- Job: the hand-held body of a pocket cleaning pen. It guides a sliding inner unit and locks it at two reaches.
- Datum: the shell's front face and axis; distances run rearward.
- Inner unit: 13.4 mm square, its corners cut back by at least 0.7 mm, from 43 to 125 mm when retracted. Two lips on its front narrow from 12.1 mm across at 43 mm to 10.7 at 41.5 mm. It slides 35 mm forward to lock, and needs a stop 0.5 mm beyond.
- A 7.2 mm tube on the unit passes out through the front.
- Lock button, on one side: 4.1 mm wide, with wings 7.2 wide and 1.6 long, centred at 119.5 mm or, extended, 84.5 mm. The wings reach 8.1 mm from the axis and retract to 6.5.
- Barb, behind the button: 4.1 mm wide, reaching 8.2 mm from the axis, its rear face at 125 mm when retracted. It must catch there, so that the unit can't slide out at the rear.
- On an adjacent side a reel at 75 mm must be visible through a pane of 11.8 x 3.8 x 0.8 mm.
- A 1 mm cord is anchored near the front.
- Load: 20 N of push through the wings.
- Pocket limit: 20 mm square.
- 300,000 a year.

The unit needs a straight guide over a long travel, yet a long moulding core needs draft. I mould the shell in ABS with a bore tapered by 0.3 degrees per side and add eight narrow parallel ways, 13.7 mm apart. They leave the unit 0.15 mm each side. The outside is 18 mm square and 128 mm long, with walls from 1.5 mm at the rear to about 2.1 at the front.

A slot 4.5 mm wide lets the button travel, and its closed rear end catches the barb. Two pairs of square notches, 35 mm apart, take its wings. They bear on about 3.2 mm², so 20 N gives about 6 MPa. Shallow scoops lead the finger to each position.

At 7.5 mm from the front the bore steps in to 12.6 mm, which stops the unit. It then funnels down to 7.5 mm round the tube. The window has a ledge 0.7 mm wide all round for bonding the pane. A 1.2 mm hole takes the cord, whose end is melted to a head inside.

CAD program (CadQuery, mm):

```python
"""Shell."""

import math

import cadquery as cq

RELIEF = 0.3
EXTENSION = 35
SHELL_L, SHELL_W, SHELL_CHAMFER = 128, 18, 2
NOSE_L, NOSE_D, NOSE_BORE = 7.5, 8.5, 7.5
BORE_W, BORE_CHAMFER, BORE_END, BORE_STEP, NOSE_LAND = 15, 1.2, 7.5, 12.6, 2
BORE_DRAFT = 0.3  # on long, draw-polished cores, to keep the walls even
WAY_GAP, WAY_W, WAY_OFFSET, WAY_RAMP = 13.7, 1.2, 3, 2.5  # two parallel ways on each wall guide the unit and keep it shut
SLOT_X, SLOT_W = (71.5, 125), 4.5
LOCK_X, NOTCH_L, NOTCH_W = 119.5, 2, 7.6
SCOOP_R, SCOOP_DEPTH, POINTER_Z, POINTER_R = 12, 0.6, 5.6, 1
CHEVRON_X, CHEVRON_PITCH, CHEVRON_W, CHEVRON_H = 8.5, 5.7, 3.4, 10.2
FLUTE_X, FLUTE_R, FLUTE_DEPTH = (12, 118), 18, 0.4
WINDOW_X, WINDOW_L, WINDOW_W = 75, 12, 4
PANE_Z = 7.6
LEDGE = 0.7
TETHER_HOLE = 1.2
ANCHOR_X = 5.5
UNIT_W = 13.4
SIDE = 1.1
ROOM_W = UNIT_W - 2 * SIDE


def at_x(x):
    """Workplane across the pen: (y, z), extruding rearward."""
    return cq.Workplane("YZ", origin=(x, 0, 0))


def at_y(y):
    """Workplane along the pen: (x, z), extruding toward the button's side."""
    return cq.Workplane("XZ", origin=(0, y, 0))


def span(u0, u1, v0, v1):
    """Corners of a rectangle between limits."""
    return [(u0, v0), (u1, v0), (u1, v1), (u0, v1)]


def octagon(width, corner):
    a, b = width / 2, width / 2 - corner
    return [(a, -b), (a, b), (b, a), (-b, a), (-a, b), (-a, -b), (-b, -a), (b, -a)]


def make_funnel(x_round, d, x_flat, width, corner):
    """Eight facets that run from a circle to a chamfered square."""

    def on_circle(angle):
        return cq.Vector(x_round, d / 2 * math.cos(angle), d / 2 * math.sin(angle))

    corners = octagon(width, corner)
    # the arcs meet in line with the square's corners, but for the last
    angles = [math.atan2(z, y) for y, z in corners]
    angles[-1] = math.radians(-60)
    circle, square = [], []
    for i in range(len(corners)):
        start, end = angles[i - 1], angles[i]
        middle = start + (end - start) % (2 * math.pi) / 2
        circle.append(cq.Edge.makeThreePointArc(on_circle(start), on_circle(middle), on_circle(end)))
        square.append(cq.Edge.makeLine(cq.Vector(x_flat, *corners[i - 1]), cq.Vector(x_flat, *corners[i])))
    facets = [cq.Face.makeRuledSurface(arc, line) for arc, line in zip(circle, square)]
    ends = [cq.Face.makeFromWires(cq.Wire.assembleEdges(edges)) for edges in (circle, square)]
    return cq.Workplane(obj=cq.Solid.makeSolid(cq.Shell.makeShell(facets + ends)))


def make_bore():
    """The room inside the shell; the step at its front stops the extended carrier."""
    funnel = make_funnel(NOSE_LAND, NOSE_BORE, BORE_END, BORE_STEP, BORE_CHAMFER)
    way = (
        cq.Workplane("XY")
        .polyline([(BORE_END, WAY_GAP / 2), (SHELL_L - WAY_RAMP, WAY_GAP / 2), (SHELL_L, BORE_W / 2), (BORE_END, BORE_W / 2)])
        .close()
        .extrude(WAY_W / 2, both=True)
    )
    bore = (
        at_x(SHELL_L)
        .polyline(octagon(BORE_W, BORE_CHAMFER))
        .close()
        .extrude(BORE_END - SHELL_L, taper=BORE_DRAFT)
    )
    for wall in range(0, 360, 90):
        for side in (1, -1):
            bore = bore.cut(way.translate((0, 0, side * WAY_OFFSET)).rotate((0, 0, 0), (1, 0, 0), wall))
    return bore.union(funnel).union(at_x(0).circle(NOSE_BORE / 2).extrude(NOSE_LAND))


half, locks = SHELL_W / 2, (LOCK_X - EXTENSION, LOCK_X)
nose, bore = make_funnel(0, NOSE_D, NOSE_L, SHELL_W, SHELL_CHAMFER), make_bore()
shell = (
    at_x(NOSE_L)
    .polyline(octagon(SHELL_W, SHELL_CHAMFER))
    .close()
    .extrude(SHELL_L - NOSE_L)
    .union(nose)
    .cut(bore)
)

# finger scoops, each with a pointer
shell = shell.cut(
    cq.Workplane("XY")
    .pushPoints([(x, SCOOP_DEPTH - half - SCOOP_R) for x in locks])
    .circle(SCOOP_R)
    .extrude(half, both=True)
)
for x, z, turn in ((locks[0], -POINTER_Z, 90), (locks[1], POINTER_Z, -90)):
    shell = shell.union(
        at_y(SCOOP_DEPTH - half)
        .transformed(rotate=(0, 0, turn), offset=(x, z, 0))
        .polygon(3, 2 * POINTER_R)
        .extrude(RELIEF / 2, both=True)
    )

# slot and lock notches
shell = shell.cut(
    at_y(-ROOM_W / 2)
    .polyline(span(*SLOT_X, -SLOT_W / 2, SLOT_W / 2))
    .close()
    .extrude(half)
    .pushPoints([(x, 0) for x in locks])
    .rect(NOTCH_L, NOTCH_W)
    .extrude(half)
)

# thumb chevrons
w, h = CHEVRON_W, CHEVRON_H / 2
chevron = (
    at_y(RELIEF - half)
    .polyline([(0, 0), (w, -h), (2 * w, -h), (w, 0), (2 * w, h), (w, h)])
    .close()
    .extrude(RELIEF)
)
for x in (CHEVRON_X, CHEVRON_X + CHEVRON_PITCH):
    shell = shell.cut(chevron.translate((x, 0, 0)))

# flute in the top, and the window with a ledge all round for the indicator
bend = FLUTE_R * math.sqrt(0.5)
flute = (
    cq.Workplane("XY", origin=(0, 0, half + FLUTE_R - FLUTE_DEPTH))
    .moveTo(FLUTE_X[0] - FLUTE_R, 0)
    .threePointArc((FLUTE_X[0] - bend, bend), (FLUTE_X[0], FLUTE_R))
    .lineTo(FLUTE_X[1], FLUTE_R)
    .threePointArc((FLUTE_X[1] + bend, bend), (FLUTE_X[1] + FLUTE_R, 0))
    .close()
    .revolve(360, (0, 0, 0), (1, 0, 0))
)
shell = shell.cut(flute)
for z, inset in ((PANE_Z, 0), (ROOM_W / 2, 2 * LEDGE)):
    shell = shell.cut(
        cq.Workplane("XY", origin=(WINDOW_X, 0, z))
        .slot2D(WINDOW_L - inset, WINDOW_W - inset)
        .extrude(half)
    )

# the tether's end is melted to a head behind this hole
shell = shell.cut(at_y(half).center(ANCHOR_X, 0).circle(TETHER_HOLE / 2).extrude(half))

result = shell
```
